Two AAA cells go into a pocket scale from below, and this part, made 200,000 times a year, shuts their bay. Users open it by hand, without tools. Origin: middle of the opening, at the case's underside; y rear, z up (mm).
- Opening: a rebate 52.4 x 24.4, 1.2 deep, in a floor 1.8 thick.
- Front edge: two gaps in the floor, 7 wide, at x ±15. Beyond y −12.2 the floor's top is free to hook over.
- Rear edge: a window 9 wide, from y 12.2 to 18.2, with a chamfered lower edge and a dish for a fingernail behind it.
- Above the window there is room up to z 11.5; the bay's wall is at y 12.1.
- Cells: lowest point z 1.4.
- The door must not drop off in a bag, and lies flush with the floor.

Hooks at one edge and a spring catch at the other need no tool and no loose part, and ABS moulds both in one piece with the door. The plate is 52 x 24 x 1.2 mm: 0.2 mm of play all round, flush below, and 0.2 mm clear of the cells.

In front, two tongues 6 mm wide reach 1.5 mm past the edge and lie 0.2 mm above the floor. The door goes in tilted, tongues first.

The catch is a U-shaped loop of strip about 1 mm thick, 8 mm wide and 9.5 mm high. A short catch would be too stiff for a fingernail; the loop uses the height above the window to gain length. Its barb overlaps the floor by 0.8 mm. The crown leans in 1.2 mm, so that it passes the window's edge as the door swings shut. The gate is at the tip of a tongue, where its stub lies free inside the case.

CAD program (FreeCAD, mm):

```python
"""Battery door. Two tongues hook over the floor in front; a U-shaped spring catch snaps over it at the rear."""

import FreeCAD as App
import Part
from FreeCAD import Vector

RIB = 1
FLOOR = 1.8
DOOR_W, DOOR_L, DOOR_T, DOOR_PLAY, CATCH_GAP = 52, 24, 1.2, 0.2, 0.5
HOOK_Z = FLOOR + DOOR_PLAY  # underside of the door's tongues and barb
TONGUE_X, TONGUE_W, TONGUE_L, CATCH_W, CATCH_L, CATCH_H, CATCH_BARB = 15, 6, 1.5, 8, 6, 9.5, 1
CATCH_LEAN = 1.2


def both(value):
    return (-value, value)


def profile(points, x, y, width):
    """A side profile with its origin at x, y, extruded to width about x."""
    corners = [Vector(x - width / 2, y + py, pz) for py, pz in points]
    return Part.Face(Part.makePolygon(corners + corners[:1])).extrude(Vector(width, 0, 0))


def round_top(shape, radius):
    """Fillet the top edges that run along X."""
    top = max(v.Z for v in shape.Vertexes)
    edges = [
        e for e in shape.Edges
        if all(abs(v.Z - top) < 1e-6 for v in e.Vertexes)
        and abs(e.Vertexes[0].Y - e.Vertexes[-1].Y) < 1e-6
    ]
    return shape.makeFillet(radius, edges)


edge, reach = DOOR_L / 2, CATCH_L - CATCH_GAP
door = Part.makeBox(DOOR_W, DOOR_L, DOOR_T, Vector(-DOOR_W / 2, -edge, 0))
door = door.makeFillet(1, [e for e in door.Edges if abs(e.Vertexes[0].Z - e.Vertexes[-1].Z) > 1e-6])

for x in both(TONGUE_X):
    tongue = profile(
        [(0, 0), (RIB, 0), (RIB, HOOK_Z + RIB), (-TONGUE_L, HOOK_Z + RIB), (-TONGUE_L, HOOK_Z), (0, HOOK_Z)],
        x, -edge, TONGUE_W,
    )
    door = door.fuse(tongue)

rear = edge + CATCH_GAP
loop = round_top(profile(
    [(0, 0), (reach, 0), (reach, HOOK_Z), (reach - CATCH_LEAN, CATCH_H), (0.2, CATCH_H)],
    0, rear, CATCH_W,
), 1.9)
root = profile([(-1, 0), (0.5, 0), (0.5, DOOR_T), (-1, DOOR_T)], 0, rear, CATCH_W)
barb = profile(
    [
        (reach - RIB / 2, HOOK_Z),
        (reach + CATCH_BARB, HOOK_Z),
        (reach + CATCH_BARB, HOOK_Z + 0.4),
        (reach - CATCH_LEAN + 0.1, HOOK_Z + 4.8),
    ],
    0, rear, CATCH_W,
)
gap = round_top(profile(
    [(RIB, 0), (reach - RIB, 0), (reach - RIB - CATCH_LEAN + 0.1, CATCH_H - RIB), (RIB + 0.2, CATCH_H - RIB)],
    0, rear, CATCH_W,
), 0.9)
catch = loop.fuse(root).fuse(barb).cut(gap)

result = door.fuse(catch).removeSplitter()
Part.show(result)
```
